A roller chain links the two wheels on each side of a pipe crawler. Its centres are fixed, so something must take up the slack in the lower run. Design that tensioner.

- Datum: the axis of a fixed vertical M5 stud of stainless steel, midway along the run.
- Chain: 05B, lying 5.4 to 14.0 mm outboard of the stud, with plates 7 mm high. It moves both ways at about 30 mm/s.
- The run's underside must be held anywhere from 8 to 27 mm above its straight line.
- The room's floor is 2.9 mm below that line and its roof 43.8 above. The stud ends 1.7 below the line.
- The side wall is 15.1 mm outboard. An encoder comes within 5.9 mm inboard.
- Two motors leave 17.5 mm along the chain, centred on the stud.
- Load: 1.2 kN of chain tension, which presses down with up to 400 N at the highest setting.
- Dry, sealed space; 80 a year.

The chain rubs on this part in both directions, so I mill it from acetal, which slides on steel without oil. Eighty plain blocks a year don't pay for a mould.

A 4 mm plate reaches 14.8 mm outboard, under the whole chain and 0.3 mm short of the wall. It is 16 mm long, which leaves 0.75 mm to each motor. Its two ends slope down by 1 mm, so that the links run on without catching.

A boss round the 5.3 mm stud hole rises 9 mm above the running face. Nuts above and below clamp it at any height, and the upper one sits 2 mm above the chain's plates. The boss is 9.4 mm wide: 0.7 mm from the chain and 1.2 from the encoder.

At 400 N the plate bends over 5 mm from the boss to the chain's middle. That gives about 50 MPa at its root, against a yield near 65. It occurs only at peak torque with the shoe fully raised.

A stainless stud is too weak for that case. The chain's middle lies 9.7 mm from its axis, so 400 N bends it with 3.9 N m: about 610 MPa at the root of the M5 thread, where stainless steel of class A2-70 yields at 450. So I ask the stud's designer for one of the same size, M5 x 52, in class 10.9 steel, which yields at about 900 and stays free of rust in this dry space. The shoe fits it unchanged, but mustn't be used until that stud is in.

The part in CadQuery (millimetres):

```python
"""Chain shoe. Tensioner, clamped between two nuts on a stud; the chain's plates ride on z = 0."""

import cadquery as cq

ROOM_HALF = 31
SHOE_X = 15.9
SHOE_HALF = 8
SHOE_FLAT = 6
SHOE_T = 4
SHOE_HUB = 9

part = (
    cq.Workplane("YZ")
    .polyline([
        (SHOE_HALF, -SHOE_T),
        (SHOE_HALF, -1),
        (SHOE_FLAT, 0),
        (-SHOE_FLAT, 0),
        (-SHOE_HALF, -1),
        (-SHOE_HALF, -SHOE_T),
    ])
    .close()
    .extrude(ROOM_HALF - 0.3 - SHOE_X)
)
hub = (
    cq.Workplane("XY", origin=(0, 0, -SHOE_T))
    .rect(2 * 4.7, 2 * SHOE_HALF)
    .extrude(SHOE_HUB + SHOE_T)
)

result = (
    part.union(hub)
    .faces(">Z")
    .workplane(origin=(0, 0, SHOE_HUB))
    .hole(5.3)
)
```
